This is the rear half of the body of a one-hand pipe cutter; it meets a matching front half on the middle plane of a 2.8 mm thick swinging blade. From the blade pivot (x to the tail, y up), it carries a 7 mm pivot bolt at (0, 0) with up to 3,000 N, 6 mm pins at (9, -25) and (32, -46), and half of a 4 x 14 mm pin at (41.3, 32.3). A lever's fork, 14.3 mm wide inside at its pin, straddles both halves at (32, -46). Round the pivot it houses a torsion spring of 16.2 mm outside diameter, 6 mm deep from the middle plane. A thumb slide runs 12 mm on a rail 3.8 mm wide that reaches 7 mm from the middle plane, 23 mm behind the pivot and tilted 8.5°. Three M4 x 10 button-head screws at (10, -56), (75, 22) and (155.5, 48.3) hold the halves together. Between them the halves also house a 6 mm thick holding pawl on the 4 mm pin, a lever spring of 14.6 mm outside diameter round the pin at (32, -46), and a grip pad's T-rib, 6.4 mm wide and 2.9 mm deep, along the handle's top. Each half also forms half of a 3 mm post at (146.9, 40.2), which the lever's latch hooks. It supports pipe of 16 to 42.2 mm and forms half the fixed handle, on dusty, damp sites. 60,000 a year; the whole tool should stay under 500 g.

The mass limit and the many open pockets point to die-cast A380 aluminium, parted on the middle plane so that every room faces the die's opening. Most pockets stop 2.5 mm short of the outer face, with 4° of draft inside and 1.5° outside.

The slot floor lies 1.55 mm from the middle plane, which gives the blade 0.15 mm on this side. The pivot boss is 13.2 mm across and bears on the bolt over 7.45 mm: 3,000 / (7 × 7.45) = 58 MPa, against a yield of 160. It stands free inside the spring, so its foot has a 1.2 mm radius; that foot is still the spot to load-test.

The ear is 6.6 mm thick, so two fit the fork with about 0.5 mm a side. The cradle widens to 11.5 mm to steady the pipe. Loose recesses take the other half's spigots, because the reamed pin holes do the lining up. Powder coat covers only the outside.

CAD program (FreeCAD, mm):

```python
"""Back half."""

import FreeCAD as App
import Part
from FreeCAD import Vector
from math import cos, copysign, radians, sin, tan


def polar(radius, angle, centre=(0, 0)):
    return centre[0] + radius * cos(radians(angle)), centre[1] + radius * sin(radians(angle))


def turned(point, angle, origin=(0, 0)):
    x, y = polar(point[1], angle + 90, polar(point[0], angle, origin))
    return (x, y, *point[2:])


LEVER_AT, STOP_AT = (32, -46), (9, -25)
HOLD_AT = (41.3, 32.3)  # the holding pawl's pin
LEVER_ANGLE, STROKE, SWING = -11.5, 30, 85.5
DRAFT, CORE_DRAFT = 1.5, 4
HALF, RIM, WALL, EDGE = 10, 11.5, 2.5, 0.8
SLOT, SLIDE_ROOM, PAWL_ROOM, EAR = 1.55, 3.7, 3.2, 6.6  # from the middle plane
CROWN_AT, CROWN_R, CROWN_ROUND = (50, -38), 77, 5.5
GRIP_AT = (62, 232.5)
GRIP_R = 200
GRIP_FROM = -92.5
BODY = [(-47.5, -47.9, 3), (-22, -71.2, 57), (27, -59, 20), (44, -48.5, 9), (38, -38.5, 4), (33.9, -35, 2), (26.3, 7, 1.5),
        (38, 13.8, 30), (52, 15.8, 3.5), (53.5, 4.5, 2), (56.8, -1.9, 1.5), (60.9, 0.6, 1), (60.3, 9.8, 4), (165, 44.8, 1.2),
        (158.2, 57.6, 1.2), (109, 30.4, 193), (53.3, 32.8, 0.8), (53, 39.2, 0.8), (16.7, 40.4, 75), (-14, 6, 15), (-12, -11.5, 1.5),
        (-0.5, -20.5, 5.5), (-5.2, -27, 3), (-11.5, -45, 4), (-34, -49.5, 10), (-44.5, -42.5, 2.6)]
CRADLE = [(-45.2, -48.3, 2), (-31, -53.3, 30), (-8.5, -48, 7), (-2.5, -27, 1.2), (-6, -26, 1), (-12.3, -44, 4), (-31, -48, 30), (-44.6, -43.7, 2)]
EAR_STEP = [(19, -70, 1), (50, -70, 1), (50, -34.4, 1), (33.5, -34.4, 1), (25, -40.2, 9), (17.2, -56.3, 2)]
BLADE_ROOM = [(-70, -70, 1), (-22.6, -70, 1), (-8.6, -50.3, 1), (1, -50.3, 1), (1, -45.5, 1), (23, -45.5, 1), (23, -70, 1), (58, -70, 1), (51.5, 16, 3), (34, 36, 3), (34, 50, 1), (-70, 50, 1)]  # floor of the slot
PAWL_POCKET = [(44, -2, 1), (58.3, -2, 1), (58.4, 7, 5), (57.6, 25, 8), (46.5, 37.3, 5), (36.4, 37.1, 4.8), (36.4, 22, 1), (44, 22, 1)]  # for the holding pawl
EAR_POCKET = [(19.5, -53.5, 0.9), (29, -53.5, 1), (38, -60, 1), (50, -60, 1), (50, -38.1, 1), (24.1, -38.1, 7.5), (24.1, -51.3, 0.9), (19.5, -51.3, 0.9)]  # for the lever spring
POCKETS = [
    [(-44, -47.7, 1.2), (-30, -57.5, 20), (-21.5, -60.5, 1.5), (-14.3, -50.3, 1.2), (-31, -51, 20)],
    [(-13.8, -62.5, 1.2), (-7, -63.4, 30), (4.5, -61.8, 1.5), (4.5, -52.8, 1.5), (-6.9, -52.8, 1.5)],
    [(-6, -46, 1.5), (4, -49.3, 3), (17, -49.3, 1.5), (23, -37, 1.5), (21.3, -26.3, 1.5), (6, -26.3, 1.5)],
    [(4, -14.6, 1.2), (9, -23.7, 1.5), (21, -23.7, 1.2), (18.7, -8.5, 1.2), (14.5, -13.8, 3)],
    [(-6, 11.5, 1.2), (15.3, 11.5, 1.5), (14.3, 26.5, 1.2), (4, 20.7, 40)],
    [(25, 12.5, 1.2), (38, 17, 30), (46, 18.3, 1.5), (46, 26, 1.5), (34.5, 26, 1.5), (34.5, 34.3, 1.5), (22.5, 31, 1.5)],
    [(48.5, 18.5, 1.5), (54, 18.5, 1.5), (56, 22, 1.5), (69.3, 22, 1.2), (69.3, 27.5, 1.2), (48.5, 27.5, 1.5)],
    [(80.5, 19, 1.5), (96, 24.3, 1.5), (94.5, 32.3, 1.5), (80.5, 30.6, 1.5)],
    [(98.5, 25.1, 1.5), (124.5, 33.8, 1.5), (122.5, 39, 1.5), (97, 32.7, 1.5)]]
LATCH_POCKET = [(128, 29, 1.5), (151.5, 37, 1.5), (150.2, 47, 2), (148.5, 49.8, 1.5), (125, 39.8, 1.5)]
POST_D = 3  # the latch's catch
SCREWS = [(10, -56), (75, 22), (155.5, 48.3)]
SPIGOT_PLAY = 0.6  # the spigots only guide the halves together; the pins in their reamed holes line them up
SPIGOT_D = 6.5
SPIGOT_H = 2.5
SCREW_HOLE = 4.5
SCREW_SEAT = 5.8
SPRING_POCKET, SPRING_DEPTH = [(-9.3, -9.3, 9), (9.3, -9.3, 9), (9.3, 5.6, 1.2), (14, 5.6, 1.2), (14, 8.55, 1.2), (4, 8.55, 2), (1, 9.3, 9), (-9.3, 9.3, 9)], 6.2  # back half
HOOK_ROOM, HOOK_DEPTH = [(-8, 0, 1), (-8, -9.8, 1), (-2.8, -12.2, 10), (4.4, -11.9, 10), (10.2, -6.6, 1), (4, 0, 1)], 3.6
SIDE_POCKET = [(11.5, 3.3, 1.2), (11.5, -2.5, 1.2), (17.5, -2.5, 1.2), (16.6, 3.3, 1.2)]  # back half
BOSS_D, HUB_D = 13.2, 10.5  # round the blade's pivot and the lever's
BOSS_ROUND = 1.2  # at the foot of the back half's pivot boss, which stands free inside the blade spring
SHOULDER, STOP_R = -128, (12.8, 17.2)  # the blade's blunt shoulder shuts on a boss in the slot
STOP_BOSS = [turned((r, y, 0.8), SHOULDER + SWING) for r, y in ((STOP_R[0], 0.04), (STOP_R[1], 0.04), (STOP_R[1] - 1.5, 4.5), (STOP_R[0] - 0.8, 4.5))]
PIVOT_D = 7
WASHER_SEAT = 9
PIN_D = 6
CLIP_OUT = 11
BORES = [(PIVOT_D, (0, 0)), (PIN_D, STOP_AT), (PIN_D, LEVER_AT)]
DOWEL_D = 4
HOLD_PIN_SEAT = 7.1
LEVER_HALF = 11
CLIP_BOSS = 2 * LEVER_HALF - HALF  # on the back half, so that the stop pin is as long as the lever's
LATCH_AT = (139, 27)
SLIDE_ANGLE, SLIDE_TRAVEL = 8.5, 12
PLATE = [(19.5, 18.5, 1), (19.5, -24, 1), (23.5, -24, 2), (38.7, -17.8, 7), (42.8, -10, 15), (44.8, -4.6, 0.7), (51.3, -1, 0.7), (51.3, 18.5, 1)]  # the thumb slide's plate, from the pivot, y along its rail
RAIL_X, RAIL_W, RAIL_Y, RAIL_OUT = 23, 3.8, (-12, 18.5), 7
COIL_D = 3.6
RELEASE_COIL_L = 23
HOLD_COIL_L = 12
HOLD_COIL_AT = (57, 17.5)
LATCH_SWING = 80
POST_R = 21.7
LATCHED = STROKE - 1.3
POST_AT = turned(polar(POST_R, 180 - LATCH_SWING, LATCH_AT), LEVER_ANGLE + LATCHED, LEVER_AT)
NECK = (1.5, 1.6)
RIB = (3.2, 2.9)
RIB_TO = -65


def profile(corners, inset=0):
    """A closed outline through (x, y, corner radius), drawn inset towards its inside."""
    points = [Vector(c[0], c[1], 0) for c in corners]
    following = points[1:] + points[:1]
    ways = [(q - p).normalize() for p, q in zip(points, following)]
    area = sum(p.x * q.y - p.y * q.x for p, q in zip(points, following))
    inward = Vector(0, 0, copysign(inset, area))
    bends = []
    for i, (p, c) in enumerate(zip(points, corners)):
        u, v = ways[i - 1], ways[i]
        r = c[2] if len(c) > 2 else 0
        if r:
            setback = r * (v - u).Length / (v + u).Length
            start = p - u * setback + inward.cross(u)
            end = p + v * setback + inward.cross(v)
            middle = p + (v - u).normalize() * (2 * r / (u + v).Length - r) + inward.cross((u + v).normalize())
            bends.append((start, middle, end))
        else:
            bends.append((p,))
    edges = []
    for bend, after in zip(bends, bends[1:] + bends[:1]):
        if len(bend) == 3:
            edges.append(Part.Arc(*bend).toShape())
        edges.append(Part.LineSegment(bend[-1], after[0]).toShape())
    return Part.Wire(edges)


def drafted(corners, z0, z1, angle=DRAFT):
    """A prism that narrows from z0 to z1."""
    inset = abs(z1 - z0) * tan(radians(angle))
    foot = profile(corners).translated(Vector(0, 0, z0))
    head = profile(corners, inset).translated(Vector(0, 0, z1))
    return Part.makeLoft([foot, head], True, True)


def drafted_disc(d, at, z0, z1, angle=DRAFT):
    """A round boss or seat that narrows from z0 to z1."""
    height = abs(z1 - z0)
    up = Vector(0, 0, 1 if z1 > z0 else -1)
    return Part.makeCone(d / 2, d / 2 - height * tan(radians(angle)), height, Vector(*at, z0), up)


def rounded(prism, radius):
    top = max(e.CenterOfMass.z for e in prism.Edges)
    return prism.makeFillet(radius, [e for e in prism.Edges if e.CenterOfMass.z > top - 1e-4])


def swept(corners, centre, start, arc):
    """A section (radius, z) swept about an axis along z."""
    section = Part.Face(profile(corners))
    section.Placement = App.Placement(Vector(*centre, 0), App.Rotation(start, 0, 90))
    return section.revolve(Vector(*centre, 0), Vector(0, 0, 1), arc)


def on_slide(corners):
    return [turned(c, SLIDE_ANGLE) for c in corners]


def rectangle(x0, x1, y0, y1, r):
    return [(x0, y0, r), (x1, y0, r), (x1, y1, r), (x0, y1, r)]


def blind(d, at, depth):
    """A reamed hole upward from the parting face, with the drill's run-out and point."""
    r, end = d / 2 - 0.1, depth + 0.5
    section = [(0, 0), (d / 2, 0), (d / 2, depth), (r, depth), (r, end), (0, end + r / tan(radians(59))), (0, 0)]
    face = Part.Face(Part.makePolygon([Vector(x, 0, z) for x, z in section]))
    return face.revolve(Vector(0, 0, 0), Vector(0, 0, 1), 360).translated(Vector(*at, 0))


def half_outside():
    """The outer form of the body half. It is drawn as a front half and then mirrored."""
    half = rounded(drafted(BODY, 0, HALF), EDGE)
    r, z = CROWN_R + 0.5, HALF + 0.3
    half = half.cut(swept([(r, z, CROWN_ROUND + 1), (r, -4), (r + 4, -4), (r + 4, z + 2), (r - 9, z + 2), (r - 9, z)], CROWN_AT, 86, 70))
    half = half.fuse(rounded(drafted(CRADLE, 0, RIM), 0.6)).removeSplitter()
    half = half.cut(drafted(EAR_STEP, HALF + 1, EAR, 3))
    # seats for screws and clip
    half = half.fuse(drafted_disc(CLIP_OUT + 1.5, STOP_AT, HALF, CLIP_BOSS, 15))
    half = half.cut(drafted_disc(10, (0, 0), HALF + 1, WASHER_SEAT, 5))
    for at in SCREWS:
        half = half.cut(drafted_disc(8.9, at, HALF + 1, SCREW_SEAT, 5))
    return half.removeSplitter()


def half_casting():
    half = half_outside()
    (left, top, _), (_, bottom, _), *_, (right, _, _) = PLATE
    slide_pocket = rectangle(left - 0.6, right + 0.6, bottom - SLIDE_TRAVEL - 0.25, top + 0.8, 1.5)
    groove = rectangle(RAIL_X - RAIL_W / 2 - 0.28, RAIL_X + RAIL_W / 2 + 0.28, RAIL_Y[0] - RELEASE_COIL_L - 0.2, RAIL_Y[1] + 0.2, 0.8)
    x, y = HOLD_COIL_AT
    trough = rectangle(x - 3, x + HOLD_COIL_L + 0.1, y - COIL_D / 2 - 0.3, y + COIL_D / 2 + 0.3, 0.8)

    bosses = [drafted_disc(d, at, HALF - WALL, 0, 3) for d, at in ((12, STOP_AT), (POST_D + 0.7, POST_AT))]
    for p in (*POCKETS, LATCH_POCKET):
        pocket = rounded(drafted(p, 0, HALF - WALL, CORE_DRAFT), 0.6)
        for boss in bosses:
            pocket = pocket.cut(boss)
        half = half.cut(pocket)

    stop_boss = drafted(STOP_BOSS, SLOT, 0, 3)
    half = half.cut(rounded(drafted(BLADE_ROOM, 0, SLOT, CORE_DRAFT), 0.5).cut(stop_boss))
    for p, depth in ((PAWL_POCKET, PAWL_ROOM), (EAR_POCKET, PAWL_ROOM), (on_slide(slide_pocket), SLIDE_ROOM), (trough, COIL_D / 2 + 0.2)):
        half = half.cut(rounded(drafted(p, 0, depth, CORE_DRAFT), 0.5))
    half = half.fuse(drafted_disc(HUB_D, LEVER_AT, PAWL_ROOM, 0, 3)).removeSplitter()
    half = half.cut(drafted(on_slide(groove), SLIDE_ROOM - 0.5, RAIL_OUT + 0.4, 3))

    (neck, lip), (head, foot) = NECK, RIB
    channel = [(-1, 0), (foot + 0.5, 0), (foot + 0.25, head + 0.2), (lip - 0.05, head + 0.2), (lip - 0.2, neck + 0.1), (-1, neck + 0.1)]
    half = half.cut(swept([(GRIP_R + r, z) for r, z in channel], GRIP_AT, GRIP_FROM + 0.9, RIB_TO - GRIP_FROM - 0.8))

    # the blade spring's pocket and the room for its hook, round the pivot boss
    ring = rounded(drafted(SPRING_POCKET, 0, SPRING_DEPTH, CORE_DRAFT), 0.6)
    ring = ring.fuse(rounded(drafted(HOOK_ROOM, 0, HOOK_DEPTH, CORE_DRAFT), 0.6)).removeSplitter()
    ring = ring.cut(drafted_disc(BOSS_D, (0, 0), HALF - WALL, 0, 3))
    boss_foot = min(ring.Edges, key=lambda e: (e.CenterOfMass - Vector(0, 0, SPRING_DEPTH)).Length)
    half = half.cut(ring.makeFillet(BOSS_ROUND, [boss_foot]))
    half = half.cut(rounded(drafted(SIDE_POCKET, 0, HALF - WALL, CORE_DRAFT), 0.6))
    for at in SCREWS:
        half = half.cut(drafted_disc(SPIGOT_D + SPIGOT_PLAY, at, 0, SPIGOT_H + 0.2, 3))
    return half


half = half_casting()
for d, at in BORES:
    half = half.cut(Part.makeCylinder(d / 2, CLIP_BOSS, Vector(*at, 0)))
half = half.cut(blind(DOWEL_D, HOLD_AT, HOLD_PIN_SEAT))
for at in SCREWS:
    half = half.cut(Part.makeCylinder(SCREW_HOLE / 2, RIM, Vector(*at, 0)))

result = half.removeSplitter().mirror(Vector(0, 0, 0), Vector(0, 0, 1))
Part.show(result)
```
